- Closes the top of a gripper's cylinder and makes room for the tall piston. One per gripper, 1,500 a year.
- Datum: centre of the joint face on the housing, Z up, front at -Y.
- Housing: channel 35 wide along X, 36 long; M3 threads at X ±9, Y ±15.25; 28 mm bore, 28.8 at its mouth.
- The piston's crown, 23.5 across, rises to Z 20.5. Its brim stops against the joint face.
- Opening air arrives from below at X 14.25, Y -12 and must reach the piston's crown. Closing air arrives at X -14.25, Y 12, and also at X -14.25, Y -12, where the cap must shut it off. O-rings sunk in the housing seal all three holes against the joint face.
- Two 3 mm locating sleeves stand 2.8 mm out of the housing at X ±14.25, Y -12.
- Two M3 ports are wanted on top at X ±14.25, Y 12, one for each air line.
- Above is a robot adapter with a slot 36 wide; its floor is at Z 25.5.
- Pressure 6.5 bar.

The housing's channel sets the width: 34.6 mm, 0.2 mm clear a side. The height of 23.5 mm stays 2 mm below the floor of the adapter's slot. I mill it from 7075 and anodise it.

The cavity is 25.5 mm across, 1 mm clear of the crown all round, and 21 mm deep. That leaves a 2.5 mm roof, 2.3 mm under the engraved warning sign. As a clamped plate it sees 0.75 x 0.65 x 12.75² / 2.3² = 15 MPa.

Long screws through the full height would gain nothing, so four flutes run down to a 5.5 mm flange and short M3 screws hold that. The wall between flute and cavity is still 1.9 mm. An O-ring groove of 31 mm outer diameter surrounds the bore, so 6.5 bar lifts the cap with 490 N, about 120 N a screw.

The opening air reaches the cavity, and from there its port on top, through 1.8 mm holes slanted at 45 degrees. The drill enters by the cavity's open mouth, so these holes need no plugs.

The part in build123d (millimetres):

```python
"""Spring cap."""

import math
from build123d import *

EDGE = 0.3  # edge breaks and lead-ins
DRILL_POINT = 140
PITCH = {2: 0.4, 2.5: 0.45, 3: 0.5, 4: 0.7, 5: 0.8}  # ISO metric coarse
BODY_W = 36
BODY_H = 37
SEAT_Z = 31.5
PORT_X = 14.25
RISER_Y = 12  # upright passages, in line with the ports
AIR_D, LINK_D = 2, 1.8
CAP_SLEEVE_D = 3
CAP_SLEEVE_L = 5
CAP_SLEEVE_SUNK = 2.2
SLEEVE_END_PLAY = 0.2
CAP_L, CAP_H = 34.6, 23.5
CAP_SCREW_X = 9
CAP_SCREW_Y = 15.25
CAP_HOLE_D = 3.2
FLUTE_W, FLANGE_H = 6.2, BODY_H - SEAT_Z
CAVITY_D, CAVITY_H = 25.5, 21
CAP_SEAT = CAP_SLEEVE_L - CAP_SLEEVE_SUNK + SLEEVE_END_PLAY
CAP_GROOVE_D, CAP_GROOVE_W, CAP_GROOVE_DEPTH = 31, 1.5, 0.75  # for the O-ring 29 x 1
CAP_PORT_THREAD = 5.5
CROSS_H = 10  # where the 45 degree holes from the cavity meet the opening risers
SIGN_CORNERS, SIGN_R = [(-12.8, -6.3), (12.8, -6.3), (0, 16.5)], 0.8  # engraved warning triangle
PANEL_L, PANEL_W, PANEL_Y = 11.5, 7.8, -0.7  # the frame inside it
SIGN_DEPTH = 0.2
DOWN = (Align.CENTER, Align.CENTER, Align.MAX)


def corners(x, y):
    return [(x, y), (-x, y), (-x, -y), (x, -y)]


CAP_SCREWS = corners(CAP_SCREW_X, CAP_SCREW_Y)
OPEN_REAR, CLOSE_REAR, CLOSE_FRONT, OPEN_FRONT = corners(PORT_X, RISER_Y)
CAP_PORTS = [OPEN_REAR, CLOSE_REAR]
SLEEVED = [OPEN_FRONT, CLOSE_FRONT]  # both at the front: a cap that is turned round stands on them, 2.8 proud
RISER_R = math.hypot(PORT_X, RISER_Y)


def toward(riser, radius):
    """The point at that radius on the line from the piston axis to a riser."""
    return riser[0] * radius / RISER_R, riser[1] * radius / RISER_R


CROSS_HOLES = [(Vector(*toward(riser, RISER_R - CROSS_H), 0), Vector(*riser, CROSS_H)) for riser in (OPEN_FRONT, OPEN_REAR)]


def on_top(points, z):
    return [Location((x, y, z)) for x, y in points]


def underneath(points, z):
    return [Location((x, y, z), (180, 0, 0)) for x, y in points]


def core_d(thread):
    return thread - PITCH[thread]


def core_depth(thread, length):
    """How deep a blind thread is drilled."""
    return length + 1.6 * PITCH[thread]


def point_h(d):
    return d / 2 / math.tan(math.radians(DRILL_POINT / 2))


def turned(*outline):
    """A solid of revolution about Z, from (diameter, z) corners."""
    with BuildPart() as solid:
        with BuildSketch(Plane.XZ):
            Polygon(*[(d / 2, z) for d, z in outline], align=None)
        revolve(axis=Axis.Z)
    return solid.part


def drilled(d, depth):
    """Cuts a hole with a drill's point at the current locations."""
    add(turned((0, 0), (d, 0), (d, -depth), (0, -depth - point_h(d))), mode=Mode.SUBTRACT)


def tapped(thread, length, depth=None):
    """Cuts a thread and its core hole at the current locations."""
    drilled(core_d(thread), depth or core_depth(thread, length))
    Cylinder(thread / 2, length, align=DOWN, mode=Mode.SUBTRACT)


def seat(d, depth, lead=EDGE):
    """Cuts a flat-bottomed seat with a lead-in at the current locations."""
    add(turned((0, 0), (d + 2 * lead, 0), (d, -lead), (d, -depth), (0, -depth)), mode=Mode.SUBTRACT)


def slanted_holes(d, holes):
    for start, end in holes:
        with Locations(Plane(start, z_dir=start - end)):
            drilled(d, (end - start).length)


def chamfered(x0, y0, x1, y1, c):
    return [(x0 + c, y0), (x1 - c, y0), (x1, y0 + c), (x1, y1 - c), (x1 - c, y1), (x0 + c, y1), (x0, y1 - c), (x0, y0 + c)]


CAP_PLAN = chamfered(-CAP_L / 2, -BODY_W / 2, CAP_L / 2, BODY_W / 2, EDGE)


def vee_groove(outline):
    """What a 90 degree engraving point takes out along the rim of a sketch at z = 0."""
    path = outline.wire()
    line = path.edges().filter_by(GeomType.LINE)[0]
    with BuildPart() as groove:
        with BuildSketch(Plane(line @ 0, x_dir=(0, 0, 1), z_dir=line % 0)):
            Polygon((-SIGN_DEPTH, 0), (SIGN_DEPTH, -2 * SIGN_DEPTH), (SIGN_DEPTH, 2 * SIGN_DEPTH), align=None)
        sweep(path=path)
    return groove.part


with BuildSketch() as triangle:
    Polygon(*SIGN_CORNERS, align=None)
    fillet(triangle.vertices(), SIGN_R)
with BuildSketch() as panel:
    with Locations((0, PANEL_Y)):
        RectangleRounded(PANEL_L, PANEL_W, SIGN_R)
with BuildPart() as cap:
    with BuildSketch():
        Polygon(*CAP_PLAN, align=None)
    extrude(amount=CAP_H)
    # Flutes and holes for the screws
    with BuildSketch(Plane.XY.offset(FLANGE_H)):
        with Locations(corners(CAP_SCREW_X, CAP_SCREW_Y + FLUTE_W / 2)):
            SlotCenterToCenter(FLUTE_W, FLUTE_W, rotation=90)
    extrude(amount=CAP_H, mode=Mode.SUBTRACT)
    mouths = cap.edges(Select.LAST).filter_by(lambda edge: math.isclose(abs(edge.center().Y), BODY_W / 2) and edge.center().Z < CAP_H - EDGE)
    chamfer(mouths, EDGE)
    for end in (0, -1):
        chamfer(cap.edges().group_by(Axis.Z)[end], EDGE)
    with Locations(on_top(CAP_SCREWS, FLANGE_H)):
        drilled(CAP_HOLE_D, FLANGE_H)
    # Cavity and seal groove
    with Locations(underneath([(0, 0)], 0)):
        seat(CAVITY_D, CAVITY_H)
    with BuildSketch():
        Circle(CAP_GROOVE_D / 2)
        Circle(CAP_GROOVE_D / 2 - CAP_GROOVE_W, mode=Mode.SUBTRACT)
    extrude(amount=CAP_GROOVE_DEPTH, mode=Mode.SUBTRACT)
    # Ports, air passages and the seats of the sleeves
    with Locations(on_top(CAP_PORTS, CAP_H)):
        tapped(3, CAP_PORT_THREAD)
    with Locations(on_top([OPEN_REAR], CAP_H)):
        drilled(AIR_D, CAP_H - CROSS_H + AIR_D)
    with Locations(underneath([OPEN_FRONT], 0)):
        drilled(AIR_D, CROSS_H + AIR_D)
    with Locations(underneath([CLOSE_REAR], 0)):
        drilled(AIR_D, CAP_H - CAP_PORT_THREAD)
    slanted_holes(LINK_D, CROSS_HOLES)
    with Locations(underneath(SLEEVED, 0)):
        seat(CAP_SLEEVE_D, CAP_SEAT)
    with Locations((0, 0, CAP_H)):
        add([vee_groove(triangle.sketch), vee_groove(panel.sketch)], mode=Mode.SUBTRACT)

result = cap.part
```
